- First gear of a micro servo: takes the drive from a small motor at up to 48,000 rpm.
- Heights are from the motor's front face.
- Motor shaft: 0.8 mm, with a straight knurl 0.82 mm over its crests from 0.8 to 2.1 mm, where the shaft ends. The motor's nose, 2.2 mm across, ends at 0.5 mm.
- Mating wheel: module 0.12, 38 teeth, 20°, profile shift −0.4, addendum 1.1 modules, on a centre distance of 2.94 mm. It lies between 2.9 and 3.5 mm and can float 0.15 mm up.
- The axle boss beside it comes within 1.9 mm of the motor's axis.
- The gear is pressed on first; the motor then enters the gearbox from below, gear first, through a 2.21 mm hole.
- Stall torque 0.61 mN m, in both directions.
- Greased, dry surroundings.
- 50,000 needed each year.

The centre distance and the wheel leave 11 teeth. I shift them out by 0.4, which gives a tip diameter of 1.66 mm and a root of 1.06 mm. A 0.8 mm bore under that root would leave only 0.13 mm of metal.

So the shaft stops short of the teeth. It grips in a 1.8 mm hub below them, with a blind bore that is 1.3 mm deep to the start of its drill point. The hub can be wider than the teeth because it ends 0.3 mm under the wheel, and it passes the 2.21 mm hole with 0.2 mm to spare all round.

The teeth are 1.2 mm long against a 0.6 mm wheel, so they still cover it when it floats. Load is slight: 0.61 mN m / 0.66 mm = 0.9 N.

Teeth this fine, on a stepped part, suit metal injection moulding. The hub is then drilled and reamed while the part is held by its teeth, so that both run true. The 42CrMo4 stays soft, which lets the shaft's knurl bite.

The model, in build123d:

```python
"""Motor pinion, teeth up. Its z = 0 is the hub's open end, 0.8 mm above the motor's front face."""

import math
from collections import namedtuple
from build123d import *

Gear = namedtuple("Gear", "module teeth shift thinned addendum dedendum angle", defaults=[0.005, 1, 1.3, 20])  # thinned: mm off the teeth, for backlash
MOTOR_PINION = Gear(0.12, 11, 0.4, dedendum=1.5)


def tip_d(gear):
    return gear.module * (gear.teeth + 2 * gear.addendum + 2 * gear.shift)


LEAD_IN = 0.1
MOTOR_PINION_LENGTH = 3
MOTOR_PINION_FACE = 1.2
PINION_HUB_D, PINION_BORE, PINION_GRIP = 1.8, 0.8, 1.3  # the motor's shaft ends in the hub, under solid teeth


def level(z):
    return Plane.XY.offset(z)


def drill_point(d):
    return d / 2 / math.tan(math.radians(59))


def turned(profile):
    """A half section of (radius, height), to be revolved about Z."""
    with BuildSketch(Plane.XZ) as section:
        Polygon(*profile, align=None)
    return section.sketch


def tooth_gaps(gear, z=0, tooth_at=0):
    """The gaps between involute teeth, each with one round for its root; one tooth points to the angle tooth_at."""
    m, angle = gear.module, math.radians(gear.angle)
    pitch_r = m * gear.teeth / 2
    base_r, root_r, out_r = pitch_r * math.cos(angle), pitch_r - m * (gear.dedendum - gear.shift), tip_d(gear) / 2 + m / 20
    thick = m * (math.pi / 2 + 2 * gear.shift * math.tan(angle)) - gear.thinned

    def pressure(r):
        return math.acos(base_r / max(r, base_r))

    def flank(r, side):
        turn = side * (math.pi / gear.teeth - thick / 2 / pitch_r - math.tan(angle) + angle + math.tan(pressure(r)) - pressure(r))
        return r * math.cos(turn), r * math.sin(turn)

    def floor(r):
        """The lowest point of the round that touches both flanks at r."""
        x, y = flank(r, 1)
        lean = math.atan2(y, x) + pressure(r)
        return x - y * (1 - math.sin(lean)) / math.cos(lean)

    form_r = root_r
    for _ in range(30):
        form_r += root_r - floor(form_r)
    start = max(base_r, form_r)
    radii = [start + (out_r - start) * (k / 4) ** 2 for k in range(5)]
    with BuildSketch(mode=Mode.PRIVATE) as gap:
        with BuildLine():
            for side in (-1, 1):
                ThreePointArc(*[flank(r, side) for r in radii[:3]])
                ThreePointArc(*[flank(r, side) for r in radii[2:]])
                if form_r < base_r:
                    Line(flank(form_r, side), flank(base_r, side))
            ThreePointArc(flank(form_r, -1), (root_r, 0), flank(form_r, 1))
            Polyline(flank(out_r, -1), (out_r + m, 0), flank(out_r, 1))
        make_face()
    with BuildSketch(level(z)) as gaps:
        with PolarLocations(0, gear.teeth, start_angle=tooth_at + 180 / gear.teeth):
            add(gap.sketch)
    return gaps.sketch


bore, hub, tip, top = PINION_BORE / 2, PINION_HUB_D / 2, tip_d(MOTOR_PINION) / 2, MOTOR_PINION_LENGTH
step = top - MOTOR_PINION_FACE
with BuildPart() as part:
    revolve(turned([(bore, LEAD_IN), (bore + LEAD_IN, 0), (hub, 0), (hub, step), (tip, step), (tip, top - LEAD_IN), (tip - LEAD_IN, top), (0, top),
                    (0, PINION_GRIP + drill_point(PINION_BORE)), (bore, PINION_GRIP)]), Axis.Z)
    extrude(tooth_gaps(MOTOR_PINION, step), MOTOR_PINION_FACE, mode=Mode.SUBTRACT)

result = part.part
```
